The battery hatch on our drone is a thin formed lid, 1.9 mm thick, curved like the roof. Four screws hold it, at 160 mm ahead of centre and 81 mm to each side, and at 122 mm behind and 78 mm to each side. Between them a soft gasket pushes up and would bow the long edges, so rain gets in. Design the piece that stops this; it stays with the lid when the lid comes off.

The opening below is symmetrical. Its corners lie at (-184, 36), (-136, 88), (88, 84) and (134, 56) mm from centre, tail positive, rounded at 30, 40, 40 and 20 mm. The gasket sits outside that edge. Along the edge you have 30 mm free below the lid, but only 25 mm at the rear, over the outer corners of the two battery packs. The lid's underside is available as a surface. 150 a year.

The lid's long edges span about 280 mm between screws, and 1.9 mm of sheet has almost no stiffness over that length. Depth is what helps, so I put a closed rib under the lid, 3.5 mm wide and 18 mm deep. Its second moment is 3.5 x 18³ / 12 = 1,700 mm⁴, against 17 mm⁴ for a 30 mm strip of the lid.

The rib follows the opening 2 mm inside its edge. It clears the gasket and drops in easily. With 2 mm of play all round it only brings the lid near its place; the four screws centre it. Its top copies the lid's curved underside with 0.15 mm left for adhesive, and its bottom runs parallel, so the depth is the same all round.

That double curve would need a mould of its own. At 150 a year I print it in PA12 powder, standing on end, with no supports to clean off.

The model, in CadQuery:

```python
"""Hatch frame."""

import math
import cadquery as cq

BOND = 0.15  # adhesive line
HULL = [  # x, half width, crown, keel; fullness across the roof, up the side, and below
    (-364, 3, 4, -4, 2, 2, 2), (-362, 13, 17, -14, 2, 2, 2), (-353, 28, 36, -30, 1.9, 2.2, 2), (-335, 45, 53, -50, 1.7, 2.4, 2),
    (-300, 67, 70, -81, 1.6, 2.6, 2), (-240, 97, 88, -122, 1.6, 2.8, 2.2), (-170, 122, 99, -150, 1.6, 3, 2.5),
    (-100, 135, 104, -161, 1.6, 3.2, 2.9), (-30, 139, 105, -163, 1.6, 3.3, 3.1), (50, 137, 100, -163, 1.6, 3.4, 3.1),
    (120, 129, 89, -155, 1.7, 3.5, 2.8), (180, 117, 74, -123, 1.9, 3.7, 2.4), (225, 106, 60, -78, 2.4, 3.9, 2.2),
    (250, 92, 49, -43, 3, 3.6, 2.2), (260, 54, 27, -21, 2.6, 2.6, 2.2), (262, 8, 4, -4, 2, 2, 2)]
SPINE_SHARE, SPINE_WIDTH = 0.05, 6  # the ridge along the crown
VALLEY_XS, VALLEY = (160, 240, 290), (0.56, 0.25, 0.36)  # on each side of the tail: start, deepest and end; place, width and depth as shares of the section
OPENING = [(-184, 36, 30), (-136, 88, 40), (88, 84, 40), (134, 56, 20)]  # x, y, corner radius
GASKET_T = 2.5
FRAME_PLAY, FRAME_W, FRAME_H = 2, 3.5, 18  # a rib all round under the lid keeps it down on its gasket


def sin(angle):
    return math.sin(math.radians(angle))


def cos(angle):
    return math.cos(math.radians(angle))


def rounded(points):
    """A polygon of (x, y, corner radius)."""
    face = cq.Face.makeFromWires(cq.Wire.makePolygon([cq.Vector(x, y, 0) for x, y, r in points], close=True))
    for x, y, r in points:
        corner = min(face.Vertices(), key=lambda v: (v.Center() - cq.Vector(x, y, 0)).Length)
        face = face.fillet2D(r, [corner])
    return face.outerWire()


def both_sides(half):
    """A rounded polygon from its +y half, listed from front to rear."""
    return rounded([(x, -y, r) for x, y, r in half if y] + half[::-1])


def even(rows, count, sizes):
    """Rows at even steps, on curves that pass through the given ones and never overshoot them."""
    steps = [math.hypot(b[0] - a[0], max(abs(v - u) for u, v in zip(a[1:sizes], b[1:sizes]))) for a, b in zip(rows, rows[1:])]
    rates = [[(v - u) / h for u, v in zip(a, b)] for a, b, h in zip(rows, rows[1:], steps)]
    slopes = [rates[0], *([2 * p * q / (p + q) if p * q > 0 else 0 for p, q in zip(a, b)] for a, b in zip(rates, rates[1:])), rates[-1]]
    out = []
    for i in range(count):
        s, k = i * sum(steps) / (count - 1), 0
        while k < len(steps) - 1 and s > steps[k]:
            s, k = s - steps[k], k + 1
        t, h = s / steps[k], steps[k]
        out.append([(1 + 2 * t) * (1 - t) ** 2 * a + t * (1 - t) ** 2 * h * p + t * t * (3 - 2 * t) * b + t * t * (t - 1) * h * q
                    for a, b, p, q in zip(rows[k], rows[k + 1], slopes[k], slopes[k + 1])])
    return out


def quarter(half, high, across, up, count, spine=0):
    """Points on a quarter of a full oval, from its middle to its widest line; closer together on a spine."""
    fine = [(half * sin(k / 2) ** (2 / across), cos(k / 2) ** (2 / up)) for k in range(180)] + [(half, 0)]
    fine = [(y, f * high * (1 - spine + spine * math.exp(0.6 - 0.6 * math.hypot(1, y / SPINE_WIDTH)))) for y, f in fine]
    run = [0]
    for a, b in zip(fine, fine[1:]):
        run.append(run[-1] + math.dist(a, b))
    marks = [run[-1] * (k / count - (0.2 * sin(180 * k / count) if spine else 0)) for k in range(count)]
    spots = [(max(i for i, r in enumerate(run) if r <= s), s) for s in marks]
    return [[a + (b - a) * (s - run[i]) / (run[i + 1] - run[i]) for a, b in zip(fine[i], fine[i + 1])] for i, s in spots] + [(half, 0)]


def shouldered(points, x):
    """Toward the tail the roof sinks beside the spine, and leaves a shoulder over each rear arm."""
    (start, deepest, end), (place, width, depth), half = VALLEY_XS, VALLEY, points[-1][0]
    depth *= sin(90 * max(0, min((x - start) / (deepest - start), (end - x) / (end - deepest)))) ** 2
    return [(y, z * (1 - depth * math.exp(-((y / half - place) / width) ** 2))) for y, z in points]


def oval(below, above):
    side = below + above[-2::-1]
    return side + [(-y, z) for y, z in side[-2:0:-1]]


def skin(rings, wall=0):
    """A smooth solid through sections across X; with wall, the one that lies so far inside it."""
    if wall:
        near = [(rings[max(i - 1, 0)], rings[min(i + 1, len(rings) - 1)]) for i in range(len(rings))]
        rings = [[p - (ring[(j + 1) % len(ring)] - ring[j - 1]).cross(after[j] - before[j]).normalized() * wall for j, p in enumerate(ring)]
                 for ring, (before, after) in zip(rings, near)]
        for end in (0, -1):
            x = sum(p.x for p in rings[end]) / len(rings[end])
            rings[end] = [cq.Vector(x, p.y, p.z) for p in rings[end]]
    return cq.Solid.makeLoft([
        cq.Wire.assembleEdges([cq.Edge.makeSpline(r, periodic=True, parameters=list(range(len(r) + 1)))]) for r in rings])


def hull(wall=0):
    return skin([[cq.Vector(x, y, z) for y, z in oval(quarter(w, keel, n, n, 9), shouldered(quarter(w, crown, across, up, 14, SPINE_SHARE), x))]
                 for x, w, crown, keel, across, up, n in even(HULL, 36, 4)], wall)


def plug(inset):
    """A tall block that lies so far inside the opening."""
    return cq.Workplane("XY").add(opening).toPending().offset2D(-inset).extrude(150)


opening, lid = both_sides(OPENING), hull(BOND - GASKET_T)
result = (
    plug(FRAME_PLAY)
    .cut(plug(FRAME_PLAY + FRAME_W))
    .intersect(cq.Workplane(obj=lid))
    .cut(cq.Workplane(obj=lid.moved(cq.Location(cq.Vector(0, 0, -FRAME_H)))))
)
```
